Dust must stay out of a greased linear ball bush, and grease in, where a 16 mm h6 shaft slides through its end at up to 1.5 m/s. Distances run outward from the seat, the face of a steel stop ring: the sleeve's bore is 24.7 mm, with a groove 25.6 mm across from 0.5 to 1.0 mm, and the sleeve ends at 1.9 mm, which nothing may pass. A steel stiffening washer, 24.3 mm outside, 21 mm inside and 0.3 mm thick, lies on the seat and is bonded in. The cage inside stays below the seat. There is no pressure; drag on the shaft may be 2 N at each end, from −20 to +80 °C. The seal is pushed in by hand tool and must stay put. 400,000 are needed a year.

Nitrile rubber resists grease and covers the temperature range. It is pressed and cured onto the washer, so no separate joint is needed.

The lip is 15.6 mm across when free. The shaft stretches it by 0.4 mm, or 2.6%, and that alone presses it on. Drag is estimated at 1 N and must be tested. The lip points outward to push dust away, and ends at 1.6 mm, 0.3 mm inside the sleeve's end.

The snap rim is 25.3 mm across, so it catches 0.3 mm a side behind the 24.7 mm mouth. Both its flanks slope. The crest stops 0.2 mm short of the groove's outer wall, which lets it spring out once past the mouth. Its root is 0.7 mm wide in a 0.5 mm groove, so it wedges against the inner edge and seals there.

The rubber is 0.7 mm thick over the washer, so it can fill the mould.

The part in build123d (millimetres):

```python
"""Seal."""

from build123d import *

MOUTH_D = 24.7
SEAL_GROOVE_W = 0.5
RIB_W = 0.5  # between the grooves: the stop ring's shoulder
SEAL_T = 1
LIP_BORE, LIP_TIP_D, LIP_ROOT_D, LIP_H, LIP_LAND = 15.6, 16.3, 18.3, 1.6, 0.3
HEEL_D, HEEL_H = 16.7, 0.6  # back of the lip
BEAD_BORE, BEAD_H = 24.1, 1.2
SEAL_D, RIM_LAND = 25.3, 0.25
RIM_ROOM = 0.2  # past the rim's crest, so that it springs out into its groove
WASHER_D = 24.3
WASHER_T = 0.3
RIM_H = RIB_W + SEAL_GROOVE_W - RIM_ROOM

with BuildPart() as seal:
    with BuildSketch(Plane.XZ):
        Polygon((HEEL_D / 2, WASHER_T), (WASHER_D / 2, WASHER_T), (WASHER_D / 2, 0),  # bed of the washer
                (MOUTH_D / 2, 0), (MOUTH_D / 2, WASHER_T),  # pilot
                (SEAL_D / 2, RIM_H - RIM_LAND), (SEAL_D / 2, RIM_H),  # rim, whose cone wedges on the rib
                (MOUTH_D / 2, RIM_H + RIM_ROOM), (MOUTH_D / 2, BEAD_H), (BEAD_BORE / 2, BEAD_H),  # bead
                (BEAD_BORE / 2, SEAL_T), (LIP_ROOT_D / 2, SEAL_T),  # face
                (LIP_TIP_D / 2, LIP_H), (LIP_BORE / 2, LIP_H), (LIP_BORE / 2, LIP_H - LIP_LAND),  # lip
                (HEEL_D / 2, HEEL_H), align=None)
    revolve(axis=Axis.Z)

result = seal.part
```
